- Covers the corner beside a cabinet door, on the left and on the right, and hides the hinges. People brush past, so no square outer corner.
- Datum: the door's side face (u 0, outward) and front face (y 0, backward); heights from the door's middle.
- The door is 866 high and 35 deep. M4 screws come from inside it at y 22, heights ±130 and ±380.
- The cabinet's side lies at u 60; its frame begins at y 40.
- On the right the trim carries the door: hinge leaves are welded inside it, with their pins at u 52, y 30. The door opens by 90°.
- 120 a year, in one form for both sides if possible.

A folded channel can be both cover and hinge carrier. I cut it from 1.5 mm DC01 and bend it three times: a flange against the door, a 16 mm flat that stands 1 proud of the door, a bevel back to y 26 at the cabinet's side, and a short return to y 35.

The bevel, at 31.5°, removes the square corner and gives the hinge leaves a flat to be welded to.

The return is short because of the swing. Its rear edge is √(8² + 5²) = 9.4 mm from the pin, and the frame is 10 away. Two millimetres more depth would make it strike.

The screws come from inside the door, so the trim has holes of 5.4 for M4 clinch nuts and shows no heads. They are symmetric about mid-height: turned end for end, the same piece fits the left side.

The part in CadQuery (millimetres):

```python
"""Lower trim."""

import cadquery as cq

CLINCH_HOLE = {4: 5.4, 5: 6.4, 6: 8.7}
SHEET = 1.5
CAB_W = 600
CAB_H = 1600
DOOR_W, DOOR_T, DOOR_GAP = 480, 35, 4
LOWER_H, DRAWER_H = 866, 134
DRAWER_Z = LOWER_H + DOOR_GAP
UPPER_Z = DRAWER_Z + DRAWER_H + DOOR_GAP
UPPER_H = CAB_H - UPPER_Z
TRIM_W, TRIM_FLAT, TRIM_BEVEL, TRIM_PROUD = (CAB_W - DOOR_W) / 2, 16, 26, 1
TRIM_LINE = [(0, DOOR_T), (0, -TRIM_PROUD), (TRIM_FLAT, -TRIM_PROUD), (TRIM_W, TRIM_BEVEL), (TRIM_W, DOOR_T)]
TRIM_SCREW_Y = 22
TRIM_SCREWS = {LOWER_H: (-380, -130, 130, 380), DRAWER_H: (-38, 38), UPPER_H: (-260, 0, 260)}  # from mid-height

height = LOWER_H

# Outside of the folded sheet, filled up to the open back
outer = (
    cq.Workplane("XY")
    .polyline(TRIM_LINE)
    .close()
    .extrude(height / 2, both=True)
    .edges("|Z and (not >Y)")
    .fillet(2 * SHEET)
)

# Hollow, one sheet thickness in from the outside and open at the back
hollow = (
    cq.Workplane("XY")
    .polyline([(0, DOOR_T + SHEET), *TRIM_LINE[1:-1], (TRIM_W, DOOR_T + SHEET)])
    .close()
    .offset2D(-SHEET, "intersection")
    .extrude(height / 2, both=True)
    .edges("|Z and (not >Y)")
    .fillet(SHEET)
)

screw_holes = (
    cq.Workplane("YZ")
    .pushPoints([(TRIM_SCREW_Y, z) for z in TRIM_SCREWS[height]])
    .circle(CLINCH_HOLE[4] / 2)
    .extrude(SHEET)
)

result = outer.cut(hollow).cut(screw_holes)
```
